Weed and fishing line will foul a boat's propeller, and someone on the bank must get at it quickly, though fingers must never reach it in use. The propeller turns in a sheet-metal cage that is open astern, 108 mm wide outside and 107 mm deep, with its lower face 54 mm below the propeller's axis. Measured from the cage's aft edge, the blades end 34 mm ahead and the motor's tail cone 7 mm ahead, and an M5 captive nut sits in each side wall at axis height, 12 mm ahead. Needed is a removable closure that keeps the distances of ISO 13857 for people from 14 years and lets the jet of a 35 N thruster out; both parts carry a paint coat of 0.08 mm, and 100 are needed a year.

I make it a channel that slips over the cage's walls from astern, so two side screws hold it and nothing has to be hinged under water. It is 2 mm 5052-H32, laser-cut and folded twice.

Slots of 8 mm must lie at least 20 mm from the blades. The door's face stands 2 mm behind the cage's edge, so 36 mm away. There are two rows of nine slots, 44 mm long at 10 mm pitch, with webs of only 2 mm, which opens about half the face to the jet. A 4 mm rib between the rows keeps the webs short.

Inside, the flanges are 0.2 mm wider than the cage at each side. Two coats take 0.16 mm of that, so the door slides on and still lies flat under its screws. The flanges overlap the walls by 22 mm, with 5.5 mm holes at the nuts. The door is 102 mm high and stops 5 mm below the cage's top.

CAD program (build123d, mm):

```python
"""Guard door. After two screws it draws off astern, with the craft on the ground, and bares a fouled propeller.

The origin is the middle of the cage's top, with y aft and z up: the cage's aft edge is at y = 70, and the propeller's axis at z = -53.
"""

from build123d import *

CLEAR = {3: 3.4, 4: 4.5, 5: 5.5, 6: 6.6, 8: 9}  # clearance holes, ISO 273 medium
FOOT_PAD_H = 53
GUARD_W, GUARD_L, GUARD_H, GUARD_T, GUARD_R = 108, 140, 107, 2, 2  # the cage's width, length, depth, sheet and inside bend radius
GUARD_SLOT_W = 8
GUARD_SLOT_L = 44
GUARD_RIB = 4
SCREEN_PITCH = 10
TAB_H = 5
DOOR_FLANGE = 24
DOOR_SLOTS = 9
DOOR_SCREW_Y = 58
DOOR_PLAY = 0.2  # at each side of the guard: room for both coats, so that the flanges lie flat under their screws
DOOR_Y, DOOR_H = GUARD_L / 2 + GUARD_R, GUARD_H - TAB_H
HALF_DOOR = [((GUARD_W + GUARD_T) / 2 + DOOR_PLAY, y) for y in (DOOR_Y + GUARD_T / 2, DOOR_Y - DOOR_FLANGE)]
DOOR_FOLD = [*reversed(HALF_DOOR), *[(-x, y) for x, y in HALF_DOOR]]


def folded(line, thickness, radius):
    """The section of a bent sheet, from the corners of its middle line and its inside radius."""
    with BuildSketch() as section:
        with BuildLine():
            FilletPolyline(line, radius=radius + thickness / 2)
        trace(line_width=thickness)
    return section.sketch


def door_slots():
    with BuildSketch() as slots:
        with GridLocations(SCREEN_PITCH, GUARD_SLOT_L + GUARD_RIB, DOOR_SLOTS, 2):
            SlotOverall(GUARD_SLOT_L, GUARD_SLOT_W, rotation=90)
    return slots.sketch


with BuildPart() as door:
    with BuildSketch(Plane.XY.offset(-GUARD_H)):
        add(folded(DOOR_FOLD, GUARD_T, GUARD_R))
    extrude(amount=DOOR_H, dir=(0, 0, 1))
    with BuildSketch(Plane.XZ.offset(-DOOR_Y)), Locations((0, DOOR_H / 2 - GUARD_H)):
        add(door_slots())
    extrude(amount=-GUARD_T, mode=Mode.SUBTRACT)
    with Locations(Plane.YZ), Locations((DOOR_SCREW_Y, -FOOT_PAD_H)):
        Hole(CLEAR[5] / 2)

result = door.part
```
